We need 500 covers a year for a service opening in the side of a robot's pedestal. Seen from outside, and measured from the opening's lower left corner, the opening is 538 mm wide and 575 mm high, in a flat stainless sheet 1.9 mm thick. Round it, that sheet has four M6 threads at x = −26 and 564, z = 25 and 550, and two keyholes at x = −26 and 564, z = 465, with necks 8.4 mm wide, for 8 mm headed studs. A plastic handle, 36 × 126 mm, takes two M5 screws from behind, 100 mm apart. The part is removed for greasing a few times a year by one person, and must not fall when the last screw comes out. There is no load but its own weight, and the hall is dry. The pedestal holds a 230 V motor, so an earth lead from its base plate goes to an M6 stud on the cover's back, at x = 474, z = 65.

A hinged door with a latch would need bent edges and fitting work for something that is opened a few times a year. A flat sheet that hangs on two studs and is held by four screws does the job. With the screws out it still hangs, and one person lifts it off and stands it by the opening, with the earth lead still on.

It is 304, 1.9 mm thick, laser cut and polished. At 634 × 625 mm it weighs about 6 kg, which one person can manage with two hands. The handle is 261 mm left of the middle, so one hand there would also have to hold 15 N m. It overlaps the opening by 48 mm at the sides and 25 mm at top and bottom, so the screws and studs fall on the sheet behind.

The screw holes are 6.6 mm for M6, because the studs decide where the door hangs. The handle's two 5.5 mm holes are 8 mm inside the opening's left edge. Their screw heads stand proud at the back, and there they clear the sheet behind by about 3 mm. The corners are rounded to 6 mm.

A bare sheet could neither hang nor be earthed, so three studs, of 304 too, are welded to its back. Two are 8 mm headed studs at x = −26 and 564, z = 465. They have 2.4 mm free under their heads, 0.5 mm more than the sheet that they hook behind, and the 12 mm heads reach 1.8 mm past the keyhole's neck on each side. The third is the M6 earthing stud at x = 474, z = 65, with 10 mm of thread on a 3 mm flange, where the earth lead's lug lies.

The model, in CadQuery:

```python
"""Door, seen from outside: x to the right, y up, its back at z = 0. The opening's lower left corner is at (-304, 175). Three studs are welded to its back; the thread is drawn plain."""

import cadquery as cq

CLEARANCE = {2.5: 2.9, 3: 3.4, 4: 4.5, 5: 5.5, 6: 6.6, 8: 9, 10: 11, 12: 13.5, 16: 17.5}
SKIN_T = 1.9
POST_Y = (-330, 260)
DOOR_Y = (-352, 282)
DOOR_Z = (150, 775)
DOOR_SCREW_Z = (200, 725)
HANDLE_AT = (-296, 502)
HANDLE_PITCH = 100
HOOK_Z = 640
HOOK_D = 8
HOOK_HEAD = 12
DOOR_EARTH = (170, 240)
EARTH_FLANGE = 3
EARTH_L = 10
HOOKS = [(y, HOOK_Z) for y in POST_Y]  # the door hangs in two keyholes
DOOR_SCREWS = [(y, z) for y in POST_Y for z in DOOR_SCREW_Z]

HANDLE_SPOTS = [(HANDLE_AT[0], HANDLE_AT[1] + side * HANDLE_PITCH / 2) for side in (-1, 1)]


def make_door_stud():
    neck = SKIN_T + 0.5
    return (
        cq.Workplane("XY")
        .circle(HOOK_D / 2)
        .extrude(neck)
        .faces(">Z")
        .workplane()
        .circle(HOOK_HEAD / 2)
        .extrude(2)
        .faces(">Z")
        .edges()
        .chamfer(0.5)
    )


def make_earth_stud():
    """M6; the earth lead's lug lies on its flange, at z = 0."""
    return (
        cq.Workplane("XY", origin=(0, 0, -EARTH_FLANGE))
        .circle(7)
        .extrude(EARTH_FLANGE)
        .faces(">Z")
        .workplane()
        .circle(3)
        .extrude(EARTH_L)
        .faces(">Z")
        .edges()
        .chamfer(0.5)
    )


def make_door():
    door = (
        cq.Workplane("XY")
        .box(DOOR_Y[1] - DOOR_Y[0], DOOR_Z[1] - DOOR_Z[0], SKIN_T, centered=False)
        .edges("|Z")
        .fillet(6)
        .translate((DOOR_Y[0], DOOR_Z[0], 0))
        .faces(">Z")
        .workplane(origin=(0, 0, 0))
        .pushPoints(DOOR_SCREWS)
        .hole(CLEARANCE[6])
        .faces(">Z")
        .workplane(origin=(0, 0, 0))
        .pushPoints(HANDLE_SPOTS)
        .hole(CLEARANCE[5])
    )
    door_stud = make_door_stud().rotate((0, 0, 0), (1, 0, 0), 180)
    for x, y in HOOKS:
        door = door.union(door_stud.translate((x, y, 0)))
    earth_stud = make_earth_stud().rotate((0, 0, 0), (1, 0, 0), 180)
    return door.union(earth_stud.translate((*DOOR_EARTH, -EARTH_FLANGE)))


result = make_door()
```
